A sensor hood, a box 200 mm wide and 94 high, needs a back that joins it to a tray's end wall; measure from the hood's centre. The wall's flat face covers z = 7 to 51 behind the plate, with M5 screws coming from the tray side at x = ±91, z = 31, and M4 screws for an inner bracket pass forward at x = -56 and 78, z = 21. That bracket, 150 mm long and 20 high, goes in from behind with a radio on it, 40 mm wide and 52 high, centred at (11, 7). Under the wall two 20 mm square tubes, 1.5 mm thick, end open, flush with its face, at x = ±159, z = -17 to 3, and need covering. A scanner on a carrier 134 mm wide sits across the plate's plane from z = -45 to -26 and its head hangs on down to z = -72, leads cross up to z = 0, and a 50 x 70 mm window centred at (11, 6) has to go in from behind. The hood weighs about 2 kg, works in rain, and is built 200 times a year.

Everything inside the hood arrives from behind, so this back is mostly opening. A hatch 160 mm wide, open at the bottom, reaches up to z = 11 and clears scanner, carrier and leads. The window is taller than that, so a 70 mm wide notch continues to z = 32. The pane enters 13 mm low, with its top at z = 28, and is then lifted into place. The bracket enters 21 mm low and centred on x = 0, its top 1 mm under the hatch's and the radio's top in the notch. A strip 19 mm high remains above the notch and ties the two sides together.

With 2 kg to hold, 2 mm S235 sheet is ample. The plate reaches z = 51, the full height of the wall's face, and has wings to x = ±167, which cover the tubes' open ends but for a 0.5 mm slit at the outer side. To close that too, WING_HALF must grow to 169, flush with the tubes. The M5 screws come from the tray side, so clinch nuts sit in drilled 6.4 mm holes and nobody has to hold a nut inside the hood. The M4 screws get 4.5 mm holes. It is laser-cut flat, gets its clinch nuts while a press can still reach them, and is welded to the hood. Against the rain both are then powder-coated, with the nuts' threads plugged.

CAD program (FreeCAD, mm):

```python
"""Hood back. The front hood's back plate with its two wings; scanner and leads pass through the hatch.

Drawn about the hood's centre as seen from the tray: x points right, y up (the brief's z), and z from the hood toward the tray.
"""

import FreeCAD as App
import Part
from FreeCAD import Vector

SIDES = (1, -1)
SHEET = 2
CLEAR = {3: 3.4, 4: 4.5, 5: 5.5, 6: 6.6, 8: 9, 12: 13, 20: 20.5}
CLINCH_NUT = {4: (5.4, 7.9), 5: (6.4, 8.7)}  # shank, body
TRAY_Z = 495
RIM_H = 48
WING_HALF = 167
REAR_PLATE_Z = (475, 582)
FRONT_HOOD, FRONT_HOOD_Z, FRONT_WINDOW = (200, 94, 40), 492, (42, 62, -11, 6)  # hood's width, height, depth; its centre's height over the ground; width, height and centre of the window's opening, 4 smaller all round than the pane, its x counted to the left
HOOD_SCREW_X, HOOD_SCREW_Z, HATCH_HALF, HATCH_Z = 91, 523, 80, 503
HAT_SCREW_X, HAT_SCREW_Z = 67, 513
HAT_CROWN = 56
RADIO_AT = (-FRONT_WINDOW[2], 499)


def rounded_box(width, height, x, y):
    """A block as thick as the sheet, its low corner at x, y, its upright edges rounded by 3."""
    box = Part.makeBox(width, height, SHEET, Vector(x, y, 0))
    return box.makeFillet(3, [e for e in box.Edges if abs(e.CenterOfMass.z - SHEET / 2) < 1e-6])


w, h, _ = FRONT_HOOD
half = [(w / 2, -h / 2), (WING_HALF, REAR_PLATE_Z[0] - FRONT_HOOD_Z), (WING_HALF, TRAY_Z + RIM_H - FRONT_HOOD_Z)]
points = [Vector(x, y, 0) for x, y in half + [(-x, y) for x, y in half[::-1]]]
plate = Part.Face(Part.makePolygon(points + points[:1])).extrude(Vector(0, 0, SHEET))
wing_corners = [e for e in plate.Edges
                if abs(e.CenterOfMass.z - SHEET / 2) < 1e-6 and e.CenterOfMass.y > 1 - h / 2]
plate = plate.makeFillet(3, wing_corners)

hatch_y = HATCH_Z - FRONT_HOOD_Z
plate = plate.cut(rounded_box(2 * HATCH_HALF, h, -HATCH_HALF, hatch_y - h))
plate = plate.cut(rounded_box(HAT_CROWN + 14, 42, RADIO_AT[0] - (HAT_CROWN + 14) / 2, hatch_y - 42 / 2))  # lets pane and radio in
for s in SIDES:
    plate = plate.cut(Part.makeCylinder(CLINCH_NUT[5][0] / 2, SHEET,
                                        Vector(s * HOOD_SCREW_X, HOOD_SCREW_Z - FRONT_HOOD_Z, 0)))
    plate = plate.cut(Part.makeCylinder(CLEAR[4] / 2, SHEET,
                                        Vector(RADIO_AT[0] + s * HAT_SCREW_X, HAT_SCREW_Z - FRONT_HOOD_Z, 0)))

result = plate.removeSplitter()
Part.show(result)
```
